This panel closes the front of a force tester's housing: a sloped display face, a step, a flat deck and the nose. Datum: rear wall x = 0, centre line y = 0, base top z = 0.

- It is welded between two sides 177 mm apart. Along the base each side turns inward in a flange, 1.5 mm thick, that reaches in to y = -72 or 72; the nose's foot stands between the two. Outer profile: nose x = 430, deck z = 60, step x = 173 up to z = 97, then 47 degrees back to a roof at z = 180 with 18 mm shoulders.
- A measuring arm, 16 mm wide and from z = 46 to 62.5, comes out through step and deck and ends at x = 229. It must stay at least 1 mm clear.
- A riser, 40 mm long and from y = -56 to 18, passes up through the deck. Its middle travels from x = 307 to 352.
- A display board of 124 x 74 mm sits behind the slope, centred 58 mm up from the step. Its frame is held by M3 screws on 143 x 80.
- Start button: 12 mm thread at x = 203, y = 66.
- It must not rust; hands rest on it. 300 yearly.

Four faces in one piece need only three bends, so I make the panel from a single 1.5 mm DC01 sheet, laser-cut and bent to 2 mm inside. Separate faces would add welds across the surfaces that the operator sees.

The arm's slot is 19 mm wide and ends at x = 230.5, which leaves 1.5 mm at both sides and at the tip. Its notch rises 6.5 mm up the step, 4 mm over the arm. The riser's slot is 91 x 77 mm: the riser's sweep plus 3 mm at each end and 1.5 mm at each side.

The display opening, 128 x 78 mm, clears the board by 2 mm all round. Four 4.2 mm holes beside it take M3 clinch nuts, since the sheet is too thin for a good thread. The button's hole is 12.4 mm, to allow for the powder coat.

The arm slot's outer rim and the nose's foot are chamfered 0.3 mm for the hands. The top corners follow the shoulders.

The part in build123d (millimetres):

```python
"""Front panel. Slope, step, deck and nose in one sheet."""

import math
from build123d import *

CLINCH_HOLE = {3: 4.2, 4: 5.4}
EDGE = 0.3
LENGTH = 430
WIDTH = 180
SHEET = 1.5
BEND_R = 2
OUTER_R = BEND_R + SHEET
DECK_H, KNEE_H, ROOF_H = 60, 97, 180
STEP_X, SLOPE, SHOULDER_R = 173, 47, 18
SIN, COS = math.sin(math.radians(SLOPE)), math.cos(math.radians(SLOPE))
SLOPE_L = (ROOF_H - KNEE_H) / SIN
INNER_W = WIDTH - 2 * SHEET
BROW_FLUSH = 0.6  # so much of the roof's edge is ground flush with the slope; the rest is the weld's groove
BROW_SEAM = BROW_FLUSH / SIN + (SHEET - BROW_FLUSH) * SIN  # down the slope to the front panel's edge
FLANGE_W = 18
ARM_GAP, ARM_NOTCH_H = 1.5, 6.5  # free room beside the sensor arm; its notch in the step
RISER_GAP, RISER_END_GAP = 1.5, 3
START_X = 203
START_Y = 66
START_HOLE = 12.4
BEZEL_S = 58
BEZEL_SCREWS = (143, 80)
DISPLAY_CUT = (128, 78)
CLAMP_X = 312
TRAVEL = (-5, 40)
RISER_L = 40
RISER_Y = (-56, 18)
TURRET_X = 219
ARM_T = 16
ARM_NOSE = 10
ARM_SLOT_END, ARM_SLOT_W = TURRET_X + ARM_NOSE + ARM_GAP, ARM_T + 2 * ARM_GAP
DOWN = (Align.CENTER, Align.CENTER, Align.MAX)


def slope(s, z=0):
    """The console's sloped face, s up from the knee: x across, y up the slope, z outward."""
    return Plane((STEP_X - s * COS, 0, z + KNEE_H + s * SIN), x_dir=(0, 1, 0), z_dir=(SIN, 0, COS))


def corners(a, b):
    return [(i * a / 2, j * b / 2) for i in (-1, 1) for j in (-1, 1)]


def both(size):
    return -size / 2, size / 2


def mirrored(half):
    """The points of half an outline, and those of the other half after them."""
    return half + [(-p[0], *p[1:]) for p in half[::-1]]


def block(x, y, z, mode=Mode.ADD):
    """A box between two values on each axis."""
    with Locations((sum(x) / 2, sum(y) / 2, sum(z) / 2)):
        Box(x[1] - x[0], y[1] - y[0], z[1] - z[0], mode=mode)


def outline(plane, points):
    """A polygon on a plane; a third number rounds that corner."""
    with BuildSketch(plane) as sketch:
        Polygon(*[p[:2] for p in points], align=None)
        for u, v, radius in (p for p in points if len(p) == 3):
            fillet(sketch.vertices().sort_by_distance((u, v, 0))[0], radius)
    return sketch.sketch


def bore(d, depth):
    Cylinder(d / 2, depth, align=DOWN, mode=Mode.SUBTRACT)


def wall_outline(x, height, *radius):
    """An end wall that fits inside the shell and between its flanges."""
    right = [(WIDTH / 2 - FLANGE_W, 0), (WIDTH / 2 - FLANGE_W, SHEET), (INNER_W / 2, SHEET, BEND_R), (INNER_W / 2, height, *radius)]
    return outline(Plane.YZ.offset(x), mirrored(right))


top_s, nose = SLOPE_L - BROW_SEAM, DECK_H / 2
top_x, top_z = STEP_X - top_s * COS, KNEE_H + top_s * SIN
section = [(LENGTH, nose), (LENGTH, DECK_H, OUTER_R), (STEP_X, DECK_H, BEND_R), (STEP_X, KNEE_H, OUTER_R), (top_x, top_z),
           (top_x - SHEET * SIN, top_z - SHEET * COS), (STEP_X - SHEET, KNEE_H - SHEET * math.tan(math.radians(90 - SLOPE) / 2), BEND_R),
           (STEP_X - SHEET, DECK_H - SHEET, OUTER_R), (LENGTH - SHEET, DECK_H - SHEET, BEND_R), (LENGTH - SHEET, nose)]
with BuildPart() as panel:
    extrude(outline(Plane.XZ, section), amount=INNER_W / 2, both=True)
    extrude(wall_outline(LENGTH - SHEET, nose), amount=SHEET, dir=(1, 0, 0))
    with BuildSketch(slope(SLOPE_L - SHOULDER_R / SIN)):  # the top corners follow the shell's shoulders
        with GridLocations(WIDTH - SHOULDER_R, 0, 2, 1):
            Rectangle(SHOULDER_R, 2 * SHOULDER_R, align=(Align.CENTER, Align.MIN))
        with GridLocations(WIDTH - 2 * SHOULDER_R, 0, 2, 1):
            Ellipse(SHOULDER_R - SHEET, SHOULDER_R / SIN - BROW_SEAM, mode=Mode.SUBTRACT)
    extrude(amount=2 * SHEET, both=True, mode=Mode.SUBTRACT)
    with BuildSketch(slope(BEZEL_S)):  # behind the bezel
        RectangleRounded(*DISPLAY_CUT, BEND_R)
        with Locations(*corners(*BEZEL_SCREWS)):
            Circle(CLINCH_HOLE[3] / 2)
    extrude(amount=-SHEET, mode=Mode.SUBTRACT)
    block((STEP_X - 2 * SHEET, ARM_SLOT_END), both(ARM_SLOT_W), (DECK_H - SHEET, DECK_H + ARM_NOTCH_H), Mode.SUBTRACT)
    slot_edges = panel.edges(Select.LAST).filter_by_position(Axis.Y, -ARM_T, ARM_T)
    chamfer(slot_edges.filter_by_position(Axis.X, STEP_X - EDGE, LENGTH).filter_by_position(Axis.Z, DECK_H - EDGE, KNEE_H), EDGE)  # the slot's outer rim
    chamfer(panel.edges().group_by(Axis.Z)[0].sort_by(Axis.X)[-1], EDGE)  # the nose's foot
    with BuildSketch(Plane.XY.offset(DECK_H)):  # the riser's slot
        with Locations((CLAMP_X + sum(TRAVEL) / 2, sum(RISER_Y) / 2)):
            RectangleRounded(RISER_L + TRAVEL[1] - TRAVEL[0] + 2 * RISER_END_GAP, RISER_Y[1] - RISER_Y[0] + 2 * RISER_GAP, BEND_R)
    extrude(amount=-SHEET, mode=Mode.SUBTRACT)
    with Locations((START_X, START_Y, DECK_H)):
        bore(START_HOLE, SHEET)

result = panel.part
```
